- End cap of a shower slider, and the bearing on which the hand-shower cradle tilts.
- Measure from the slider's mouth, positive towards the cradle.
- Slider: ABS, 40.5 mm outside, 36 mm bore. The riser pipe passes 10 mm inside the mouth.
- Cradle: same outside, starts at 2.2 mm. Its 8.4 mm journal runs through to -1.3 mm, where a 12 mm washer holds it.
- An O-ring, 34 × 2 mm, brakes the cradle. Its seat in the cradle is 37.2 mm across and reaches to 4.8 mm.
- Three ribs in the cradle, 3 mm thick and 120 degrees apart, start at 8 mm. The cradle must stop 2 degrees back and 60 degrees forward.
- 50 N at the cradle's rim puts 1 Nm on those stops.
- Splashed with warm water; 20,000 a year, never removed.

Three jobs meet here: closing the slider, braking the cradle and stopping it. One ABS moulding does all three, bonded into the ABS slider with two-part acrylic adhesive. It is left unplated so that the adhesive holds.

A skirt 8 mm long enters the slider's bore with 0.1 to 0.15 mm for the adhesive. The 40.5 mm disc, 2 mm thick, shuts the joint. The hub is 3 mm thick, with an 8.8 mm hole for the journal.

On the cradle's side a 34 mm ring wall carries the O-ring. In the 37.2 mm seat the 2 mm cord has 1.6 mm of room, a 20% squeeze, which gives the friction.

Further out this wall is cut into three lugs, from 7.5 to 14 mm. The gaps between them let the cradle's ribs turn from -2 to 60 degrees. 1 Nm at a 15.8 mm radius is 21 N on each lug, about 1.5 MPa on its flank. The wall is 2.5 mm thick, close to the 2 to 3 mm elsewhere, to mould evenly.

A plain round skirt can be glued at any angle, and each degree that the cap is askew shifts both stops by a degree. So the skirt has a notch at the back, 1.8 mm wide and 6 mm long, open at the skirt's end, for a rib in the slider's bore. The slider's designer is asked for that rib: 1.5 mm high, and 1.5 mm wide where it starts, 2.5 mm inside the mouth. It must run on to the bore's far end, with a quarter of a degree of draft a side, so that the core still draws. At the back, any sink mark faces the tiles. The rib has about 0.1 mm of play to each side and the skirt another 0.1 mm. At a 17 mm radius that lets the stops stray by about 0.7 degrees.

The slider's bore has no rib yet. The cap fits the plain bore too, but then nothing keys it: until the adhesive has set, a jig must hold the slider upright and the cradle against its back stop, 2 degrees behind upright.

The part in FreeCAD (millimetres):

```python
"""Slider cap. Its spigot carries the friction ring, and ends in lugs that stop the cradle's ribs"""

import math

import FreeCAD as App
import Part
from FreeCAD import Vector

PLAY = 0.1
SHELL = 2.5
SLIDER_D = 40.5
SLIDER_BORE = 36
CAP_T = 2
CAP_BACK = -1
CAP_LAP = 8
JOURNAL_D = 8.4
FRICTION_RING = 34
CRADLE_TILT, LUGS, LUG, RIB = (-2, 60), 3, (7.5, 14), 3  # the lugs' root and tip count from the slider's mouth
CAP_NOTCH = (1.8, 6)  # across, long; a rib in the slider's bore goes into it and sets the angle of the stops
DRAFT = math.tan(math.radians(0.6))


def rotated(x, y, angle):
    """The point (x, y), turned about the origin by an angle in degrees."""
    a = math.radians(angle)
    return x * math.cos(a) - y * math.sin(a), x * math.sin(a) + y * math.cos(a)


def polygon(points):
    """The flat face with these corners."""
    return Part.Face(Part.makePolygon(points + points[:1]))


def swept(z):
    """The corners, at height z, of the gap that a rib sweeps between two lugs."""
    side = RIB / 2 + (z - root) * DRAFT
    return [
        Vector(*rotated(radius, way * side, tilt), z)
        for way, tilt in zip((-1, 1), CRADLE_TILT)
        for radius in (10, 24)[::-way]
    ]


r, hole, spigot, (root, tip) = SLIDER_BORE / 2 - PLAY, JOURNAL_D / 2 + 0.2, FRICTION_RING / 2, LUG

profile = [
    (hole, CAP_BACK), (r - 2, CAP_BACK), (r - 1.9, -CAP_LAP), (r - 0.15, -CAP_LAP), (r, 0), (SLIDER_D / 2, 0), (SLIDER_D / 2, CAP_T),
    (spigot, CAP_T), (spigot - 0.12, tip), (spigot - SHELL + 0.12, tip), (spigot - SHELL, CAP_T), (hole, CAP_T),
]
cap = polygon([Vector(x, 0, z) for x, z in profile]).revolve(Vector(0, 0, 0), Vector(0, 0, 1), 360)

bottom, top = swept(root), swept(tip)
sides = [[bottom[i - 1], bottom[i], top[i], top[i - 1]] for i in range(4)]
gap = Part.makeSolid(Part.makeShell([polygon(points) for points in [bottom, top] + sides]))
for i in range(LUGS):
    cap = cap.cut(gap.rotated(Vector(0, 0, 0), Vector(0, 0, 1), i * 360 / LUGS))

# The notch goes through the skirt from its open end, at the back of the slider
across, length = CAP_NOTCH
wide, narrow = across / 2, across / 2 - length * DRAFT
notch = polygon([
    Vector(r - 3, -wide, -CAP_LAP),
    Vector(r - 3, wide, -CAP_LAP),
    Vector(r - 3, narrow, length - CAP_LAP),
    Vector(r - 3, -narrow, length - CAP_LAP),
]).extrude(Vector(4, 0, 0))

result = cap.cut(notch).removeSplitter()
Part.show(result)
```
